- Guides a spindle chain on the short run between two sprockets, 190.5 mm either side of the rail's middle.
- Datum: the steel face below, and the chain's centre line. Two M5 threads lie on that line, 50 mm either side of the middle.
- Chain: 12 wide, 16.5 high, underside at 10. Spindle feet, 24 in diameter, ride from 27.5 up.
- Inner side: a 130 mm drive wheel touches a foot at height 36, 38.1 mm from the middle.
- Outer side, opposite the wheel: a 16 mm roller presses that foot with 10 N. Roller and lever fill heights 31 to 52.
- The lever's 8 mm spring pushes on the rail's outer face at height 46, 45.9 mm the other way from the middle.
- The lever swings 1 mm off that face, which lies 20 mm from the centre line and stops it both ways: at its tail, and at the edge of the roller's window.
- Paint mist, washing, little oil.
- 160 a year, one pattern for all places.

Chain and feet slide here with little oil, so the rail is acetal, sawn from bar and milled: 230 long, 40 wide and 70 high. A groove 14 wide starts 10 above the base and ends at 25.5, so the chain stands 1 mm proud.

The wheel needs the inner side open, so everything there stops at 25.5. The outer wall stays full height, 12.5 from the centre line, and leaves a foot 0.5 mm. A 32 mm window centred at height 43 lets roller and lever through. An 8.5 mm pocket, 3 deep, holds the spring's end.

Over the last 40 mm at each end the walls open by 3 mm a side and the groove's floor falls 1.5, to lead chain and feet in. The screws are countersunk below the chain.

The model, in CadQuery:

```python
"""End rail, drawn along z with y up and x toward the outer side. The origin lies on the steel face, under the chain's centre line at the rail's middle.
Only the rail beside the drive wheel takes the roller and its spring."""

import cadquery as cq

CLEAR = {3: 3.4, 4: 4.5, 5: 5.5, 6: 6.6, 8: 9, 10: 11, 12: 13.5}
WASHERS = {4: (4.3, 9, 0.8), 5: (5.3, 10, 1), 6: (6.4, 12, 1.6), 8: (8.4, 16, 1.6)}  # ISO 7089: bore, outside, thickness
TUBE = 70
CHAIN_P = 25.4
CHAIN_H = 16.5
LINKS_ACROSS = 15
CORNER_X = LINKS_ACROSS * CHAIN_P / 2
FIRST_PIN = {"Left": 1, "Right": 9}  # the link on the front run that carries a pin
RAIL_FLOOR = 10
RAIL_W = 40
RAIL_GROOVE = 14
END_RAIL_L = 230
RAIL_SCREWS = (-50, 50)
RAIL_SINK = 11.2
RAIL_STEP, END_RAIL_WALL = RAIL_FLOOR + CHAIN_H - 1, 12.5  # the groove's rim, and the wall that guides a spindle's foot to the spin wheel
FLARE_L, FLARE, RAMP = 40, 3, 1.5  # at each end of a rail the walls open and the floor falls, to lead chain and spindles in
SPIN_X = -CORNER_X + FIRST_PIN["Right"] * CHAIN_P
PINCH_ROLLER, PINCH_Z, PINCH_WINDOW = (5, 16, 5), 34, (32, 43)  # ball bearing 625, which presses the spindle's foot on the tyre; its window in the rail: diameter and height
LEVER_L = 60
LEVER_T = 12
LEVER_Z = PINCH_Z + PINCH_ROLLER[2] + WASHERS[5][2]
SPRING_ARM = 24
SPRING_POCKET = 8.5
SPRING_IN_RAIL = 3


def rail_section():
    """The chain lies in the groove, and the spindles' feet run in the slot above it."""
    side, groove = RAIL_W / 2, RAIL_GROOVE / 2
    return [
        (side, 0),
        (side, TUBE),
        (END_RAIL_WALL, TUBE),
        (END_RAIL_WALL, RAIL_STEP),
        (groove, RAIL_STEP),
        (groove, RAIL_FLOOR),
        (-groove, RAIL_FLOOR),
        (-groove, RAIL_STEP),
        (-side, RAIL_STEP),
        (-side, 0),
    ]


def rail(section, length, screws):
    part = cq.Workplane("XY").polyline(section).close().extrude(length / 2, both=True)
    for end in (-1, 1):  # the lead-ins: the slot's walls, then the groove's walls and floor
        for wall, floor, fall in ((END_RAIL_WALL, RAIL_STEP, 0), (RAIL_GROOVE / 2, RAIL_FLOOR, RAMP)):
            lead_in = (
                cq.Workplane("XY", origin=(0, 0, end * (length / 2 - FLARE_L)))
                .moveTo(0, floor + TUBE / 2)
                .rect(2 * wall, TUBE)
                .workplane(offset=end * FLARE_L)
                .moveTo(0, floor - fall + TUBE / 2)
                .rect(2 * (wall + FLARE), TUBE)
                .loft(ruled=True)
            )
            part = part.cut(lead_in)
    return (
        part.copyWorkplane(cq.Workplane("ZX", origin=(0, RAIL_FLOOR, 0)))
        .pushPoints([(z, 0) for z in screws])
        .cskHole(CLEAR[5], RAIL_SINK, 90)
    )


RAIL_WINDOW = (PINCH_WINDOW[1], -SPIN_X)
RAIL_POCKET = (LEVER_Z + LEVER_T / 2, LEVER_L + SPRING_ARM - SPIN_X)

outer_side = cq.Workplane("YZ", origin=(RAIL_W / 2, 0, 0))

result = (
    rail(rail_section(), END_RAIL_L, RAIL_SCREWS)
    .cut(outer_side.moveTo(*RAIL_WINDOW).circle(PINCH_WINDOW[0] / 2).extrude(-RAIL_W / 2))
    .cut(outer_side.moveTo(*RAIL_POCKET).circle(SPRING_POCKET / 2).extrude(-SPRING_IN_RAIL))
)
```
